- Two of these, back to back, join the hub of a fan wheel to its blades at mid-width. 1,200 a year.
- Datum: the wheel's axis and mid-plane, where the two meet at the rim.
- Hub: 45 mm diameter, with a 49 mm collar whose shoulders lie 14 mm either side of the mid-plane.
- Blades: 48, evenly spaced, 0.8 thick and running the wheel's full width. Their inner edges are at radius 106, and the first 7.9 mm of each is straight and radial.
- The wheel turns at up to 1,250 rpm and takes 3.5 N·m. Each blade pulls outward with about 115 N, shared with rings at the wheel's ends.
- The joints to hub and blades are permanent. Damp outdoor air.

A flat disc would carry the torque but let the wheel wobble on its hub. I dish this one by 14 mm between radii of 42 and 68 mm. Its centre then seats on the collar's shoulder while its rim lies in the mid-plane. A pair forms a hollow double cone, held on the hub at two places 28 mm apart.

It is 1.2 mm galvanised sheet, from a laser-cut blank pressed to shape. Bore and notches are punched after dishing, because forming would shift them. The bore is 45.2 mm, for a 45 mm hub.

The rim ends at 112 mm radius and has 48 notches, 1.2 mm wide, reaching in to 105.8 mm. Each holds 6 mm of a blade's straight heel, with 0.4 mm of play for threading it through. Welding burns off the zinc, so the finished wheel gets zinc-rich paint.

The part in CadQuery (millimetres):

```python
"""Centre disc."""

import math

import cadquery as cq

SKIN = 1.2
BLADES = 48
HEEL_R = 106
SLOT_PLAY = 0.4
DISC_PLAY = 0.2
DISC_R, NOTCH, DISH, DISH_R, DISH_BEND = 112, 1.2, 14, (42, 68), 6
HUB_D = 45

bore_r = (HUB_D + DISC_PLAY) / 2
slope = math.atan2(DISH, DISH_R[1] - DISH_R[0])
shift = SKIN * math.tan(slope / 2)  # from a corner of the lower face to its twin on the upper face


def bends(*radii):
    """Picks the round edges with the given radii."""
    return lambda e: e.geomType() == "CIRCLE" and any(abs(e.radius() - r) < 0.01 for r in radii)


disc = (
    cq.Workplane("XZ")
    .polyline([
        (bore_r, DISH),
        (DISH_R[0], DISH),
        (DISH_R[1], 0),
        (DISC_R, 0),
        (DISC_R, SKIN),
        (DISH_R[1] + shift, SKIN),
        (DISH_R[0] + shift, DISH + SKIN),
        (bore_r, DISH + SKIN),
    ])
    .close()
    .revolve(360, (0, 0, 0), (0, 1, 0))
)

# inside, then outside of the two bends
disc = disc.edges().filter(bends(DISH_R[0], DISH_R[1] + shift)).fillet(DISH_BEND)
disc = disc.edges().filter(bends(DISH_R[0] + shift, DISH_R[1])).fillet(DISH_BEND + SKIN)

notches = (
    cq.Workplane("XY")
    .polarArray(DISC_R, 0, 360, BLADES)
    .rect(2 * (DISC_R - HEEL_R) + SLOT_PLAY, NOTCH)
    .extrude(DISH / 2, both=True)
)

result = disc.cut(notches)
```
